A mower's front wheels are each made of two equal pieces that meet at the wheel's mid-plane. I need that piece, 120,000 a year.

The axle lies 40 mm above the ground, and the wheel's radius follows from that. From the mid-plane outward: each piece holds one 698 bearing, 19 mm outside and 6 mm wide, from 4 to 10 mm. An 8 mm spacer between the inner rings sets that distance. Beyond the bearing sit a shim or spacer, a cross pin 12 mm long and an axle cap 16 mm across, which must turn free of the wheel. The leg, an 8 mm rod, passes with its inner side at 22 mm.

One wheel may carry 45 N, half of it on each piece, at 88 rpm. It swivels on the lawn and must not cut the turf. It works in wet grass and soil.

Turf, water and a high number of pieces point to moulded PP, which is tough, takes up no water and welds well. Two pieces are hot-plate welded at the mid-plane, on a mandrel through both bearing seats so that these line up. As they are equal, one mould serves.

The tread is 40 mm in radius at the middle and falls to 36.5 mm toward the side, with a 5 mm round. This barrel shape has no edge to dig in when the wheel swivels. The piece is 20 mm wide once welded, which leaves 2 mm to the leg.

The bearing seat narrows from 19.02 to 18.9 mm, so the ring starts easily and ends tight against a shoulder at 4 mm. A 2.5 mm web joins hub and rim, stiffened by five ribs on its outer side. Outside the bearing the hub is open, for the pin and the cap. The 2.5 mm rim wall is also the width of the weld. The hub's 3.5 mm end lies in the same plane and is welded too.

The weld melts about 0.5 mm off each piece, so rim and hub are both moulded 0.5 mm past the mid-plane. If they ended at it, the two shoulders would end 7 mm apart, not 8, and with the 8 mm spacer one bearing would stop 1 mm short of its shoulder.

CAD program (build123d, mm):

```python
"""Caster wheel half. Two are hot-plate welded rim to rim, on a mandrel through their seats; each holds a bearing 698."""

import math
from itertools import pairwise
from build123d import *

CASTER_R = 40
WALL = 2.5
CASTER_W = 40
CASTER_HUB = 10
MELT = 0.5  # rim and hub run so far past the mid-plane, for the weld to melt away


def slope(degrees):
    return math.tan(math.radians(degrees))


def oblong(length, width, radius=0, x=0, y=0):
    return [(x + i * length / 2, y + j * width / 2, radius) for i, j in ((1, 1), (-1, 1), (-1, -1), (1, -1))]


def outline(corners, z=0, grow=0):
    """The wire through these corners at height z, moved outward by grow."""
    points, turns = [Vector(c[0], c[1], z) for c in corners], []
    sense = math.copysign(1, sum(a.cross(b).Z for a, b in pairwise(points + points[:1])))
    for k, corner in enumerate(corners):
        come, go = (points[k] - points[k - 1]).normalized(), (points[(k + 1) % len(points)] - points[k]).normalized()
        bend = math.atan2(come.cross(go).Z, come.dot(go))
        tip = points[k] + (come + go).cross(Vector(0, 0, sense)) * (grow / (1 + come.dot(go)))
        radius = max(corner[2] + grow * math.copysign(1, bend * sense), 0.3) if corner[2:] and corner[2] else 0
        reach = radius * math.tan(abs(bend) / 2)
        turns.append((tip - come * reach, tip + (go - come).normalized() * radius * (1 / math.cos(bend / 2) - 1), tip + go * reach))
    edges = []
    for k, ((start, middle, end), following) in enumerate(pairwise(turns + turns[:1])):
        assert (following[0] - end).dot(points[(k + 1) % len(points)] - points[k]) > -1e-6, f"the radius at {corners[k]} runs into the next"
        edges += [Edge.make_three_point_arc(start, middle, end)] if (end - start).length > 1e-6 else []
        edges += [Edge.make_line(end, following[0])] if (following[0] - end).length > 1e-6 else []
    return Wire(edges)


def prism(corners, z0, z1, grow=0, draft=0, on=Plane.XY):
    """The outline from z0 to z1; with draft it narrows on its way."""
    if not draft:
        return on.location * Solid.extrude(Face(outline(corners, z0, grow)), (0, 0, z1 - z0))
    return on.location * Solid.make_loft([outline(corners, z0, grow), outline(corners, z1, grow - abs(z1 - z0) * slope(draft))], ruled=True)


def turned(profile, x=0, y=0):
    """A section in (r, z), revolved about an upright axis."""
    return Pos(x, y) * Solid.revolve(Plane.XZ.location * Face(outline(profile)), 360, Axis.Z)


side, seat = CASTER_W / 2, CASTER_HUB - 6
section = [(CASTER_R, -MELT), (CASTER_R - 0.3, 7, 30), (CASTER_R - 3.5, side, 5), (28, side, 1), (26.5, 13), (10, 13), (9.51, CASTER_HUB), (9.45, seat), (8.4, seat), (8.3, -MELT), (11.8, -MELT), (12, 10.5),
           (28.5, 10.5), (30, side - WALL), (CASTER_R - 5.5, side - WALL, 2.5), (CASTER_R - 2.8, 6.8, 27), (CASTER_R - WALL, -MELT)]
with BuildPart() as half:
    add(turned(section))
    add([Rot(Z=72 * k) * prism(oblong(16, 2, 0, 20), 13, 16) for k in range(5)])

result = half.part
```
